This is the front half of a robot's head. Datum: the nodding axis on the centre line; y rearward, z up.

It continues the skull shell's egg shape, 210 mm wide and 273 mm long, leaning back 12°, its widest ring centred at y = −22, z = 92. The two meet at y = 12. Four 3.5 mm screws come through the skull from behind at (±74, z 52) and (±62, z 148).

A tinted visor, 174 mm wide, fills the face flush from z = 47 to 105 and is bonded from inside on a 5 mm flange. It carries a small camera. Round ear pods, 52 mm across, sit on flat seats 99 mm from the middle at y = −22, z = 78. Each has two 2.9 mm screws from inside, 14 mm before and behind its centre.

Below, a foam neck sleeve with a bulge 112 mm across must stay clear as the head nods 30° up and 20° down. Only touch loads it. Four a year.

At four a year a double-curved face with bosses inside is best sintered in PA12, then filled, sanded and painted. The wall is 2.5 mm.

The skull's screws come from behind, so four 11 mm bosses reach 20 mm forward from the joint, with 2.8 mm pilot holes. A 3 mm rib ties each boss to the wall, since it would otherwise stand clear of it.

The ear seats are flat pads 4 mm thick, sunk into the curved cheeks. Their 52.4 mm recesses centre the pods, and each pad has two 3.3 mm screw holes. The visor's opening is cut straight from the front to its outline, and the wall round it gives the flange its bonding face.

The underside is cut away by the whole space that the neck needs over 50° of nodding, not only in the level pose. That leaves the chin's rim open, where the soft sleeve closes the view.

The part in FreeCAD (millimetres):

```python
"""Face shell. Here z counts from the floor, so the nodding axis lies at z = 1620; x and y are the brief's."""

import math
import FreeCAD as App
import Part
from FreeCAD import Vector

SKIN, GLUE = 2.5, 0.2  # wall of printed covers, bond line
CLEAR = {2: 2.3, 2.2: 2.5, 2.9: 3.3, 3: 3.4, 3.5: 4, 4: 4.5, 4.8: 5.3, 5: 5.5, 6: 6.6, 8: 9}  # clearance holes
PILOT = {2.2: 1.7, 2.9: 2.3, 3.5: 2.8}  # holes for thread-forming screws
TILT_Z = 1620
NECK_WIDE = 57
NECK_WAIST = 53
NECK_BALL = 70
HEAD_AT, HEAD_NOD, HEAD_SPLIT = Vector(0, -22, 1712), 12, 12
EGG = [(0, -151), (33, -144), (62, -122), (85, -86), (100, -44), (105, 0), (101, 36), (84, 74), (52, 107), (0, 122)]
VISOR = [(0, 1719), (42, 1722), (70, 1725), (84, 1719), (87, 1708), (76, 1690), (47, 1675), (0, 1667)]
EAR_D = 52
EAR_Z = 1698
EAR_SEAT = 99
HEAD_SCREWS = [(x, z) for half, z in ((74, 1672), (62, 1768)) for x in (-half, half)]
TILT_RANGE = (-30, 20)


def cos(degrees):
    return math.cos(math.radians(degrees))


def tan(degrees):
    return math.tan(math.radians(degrees))


def on(frames, places):
    """Each of the places in each of the frames."""
    return [(point + place, way) for point, way in frames for place in places]


def both(half):
    """An outline from its +x half."""
    return [*half, *[(-x, y) for x, y in reversed(half) if x]]


def rod(places, d, low, high):
    """A round boss at each place, from low to high along its z."""
    return [Part.makeCylinder(d / 2, high - low, point + way * low, way) for point, way in places]


def drill(places, d, depth, above=0):
    return rod(places, d, -depth, above)


def block(xs, ys, zs):
    corner = Vector(min(xs), min(ys), min(zs))
    return Part.makeBox(abs(xs[1] - xs[0]), abs(ys[1] - ys[0]), abs(zs[1] - zs[0]), corner)


def spline(points, start, end):
    """A smooth cubic edge through the points; start and end are its derivatives per mm of chord."""
    count = len(points)
    steps = [(b - a).Length for a, b in zip(points, points[1:])]
    slopes = [start] + [Vector(0, 0, 0)] * (count - 2) + [end]
    for _ in range(60):  # settles the slopes for continuous curvature
        for i in range(1, count - 1):
            a, b = steps[i - 1], steps[i]
            chords = (points[i] - points[i - 1]) * (b / a) + (points[i + 1] - points[i]) * (a / b)
            slopes[i] = (chords * 3 - slopes[i - 1] * b - slopes[i + 1] * a) * (0.5 / (a + b))

    poles, knots = [points[0]], [0.0]
    for i, step in enumerate(steps):
        poles.append(points[i] + slopes[i] * (step / 3))
        poles.append(points[i + 1] - slopes[i + 1] * (step / 3))
        knots.append(knots[-1] + step)
    poles.append(points[-1])
    curve = Part.BSplineCurve()
    curve.buildFromPolesMultsKnots(poles, [4] + [2] * (count - 2) + [4], knots, False, 3)
    for i in range(2, count):
        curve.removeKnot(i, 1, 1e-5)
    return curve.toShape()


def egg(inset=0):
    """The head's surface, or one that lies so far inside it."""
    profile = [
        Vector(0, r * (1 - inset / EGG[5][0]), z * (1 - inset / abs(EGG[-1 if z > 0 else 0][1]))) for r, z in EGG
    ]
    outline = spline(profile, Vector(0, 1, 0), Vector(0, -1, 0))
    axis = Part.LineSegment(profile[-1], profile[0]).toShape()
    body = Part.Face(Part.Wire([outline, axis])).revolve(Vector(0, 0, 0), Vector(0, 0, 1), 360)
    body.Placement = App.Placement(HEAD_AT, App.Rotation(Vector(1, 0, 0), -HEAD_NOD))
    return body


def slot(low, high, r, z):
    """A round-ended outline at height z, from low to high along y."""
    a, b = low + r, high - r
    return Part.Wire([
        Part.LineSegment(Vector(r, a, z), Vector(r, b, z)).toShape(),
        Part.Arc(Vector(r, b, z), Vector(0, high, z), Vector(-r, b, z)).toShape(),
        Part.LineSegment(Vector(-r, b, z), Vector(-r, a, z)).toShape(),
        Part.Arc(Vector(-r, a, z), Vector(0, low, z), Vector(r, a, z)).toShape(),
    ])


def neck_room():
    """What the sleeve sweeps as the head tilts."""
    reach, waist = 95, NECK_WIDE
    ball = Part.makeSphere(NECK_BALL, Vector(0, 0, TILT_Z))
    ball.rotate(Vector(0, 0, TILT_Z), Vector(0, 0, 1), 90)
    ahead, behind = [reach * tan(abs(a)) + NECK_WAIST / cos(a) for a in TILT_RANGE[::-1]]
    top = slot(2 - waist - 10, 2 + waist + 10, waist, TILT_Z - 15)
    bottom = slot(-ahead, behind, waist, TILT_Z - reach)
    return ball.fuse(Part.makeLoft([top, bottom], True)).removeSplitter()


def visor_prism():
    points = [Vector(x, -50, z) for x, z in [*both(VISOR), VISOR[0]]]
    outline = spline(points, Vector(1, 0, 0), Vector(1, 0, 0))
    return Part.Face(Part.Wire([outline])).extrude(Vector(0, -100, 0))


HEAD_HOLES = [(Vector(x, HEAD_SPLIT + 4, z), Vector(0, 1, 0)) for x, z in HEAD_SCREWS]
EARS = [(Vector(s * EAR_SEAT, HEAD_AT.y, EAR_Z), Vector(s, 0, 0)) for s in (1, -1)]
EAR_HOLES = [Vector(0, s * 14, 0) for s in (-1, 1)]

lugs = rod(HEAD_HOLES, 11, -24, 0)
for x, z in HEAD_SCREWS:  # ribs from the bosses to the wall
    lugs.append(block((x, 2 * x), (HEAD_SPLIT - 20, HEAD_SPLIT + 4), (z - 1.5, z + 1.5)))
lugs += rod(EARS, EAR_D + 6, -4, 10)
lugs = lugs[0].multiFuse(lugs[1:]).removeSplitter().common(egg(SKIN / 2))

piece = egg().cut(egg(SKIN)).fuse(lugs).removeSplitter()
piece = piece.common(block((-150, 150), (HEAD_SPLIT - 200, HEAD_SPLIT), (1500, 1900)))
piece = piece.cut(neck_room())
piece = piece.cut(visor_prism())
piece = piece.cut(drill(EARS, EAR_D + 2 * GLUE, 0, 20))
piece = piece.cut(drill(on(EARS, EAR_HOLES), CLEAR[2.9], 10))
piece = piece.cut(drill(HEAD_HOLES, PILOT[3.5], 17))

result = piece.removeSplitter()
Part.show(result)
```
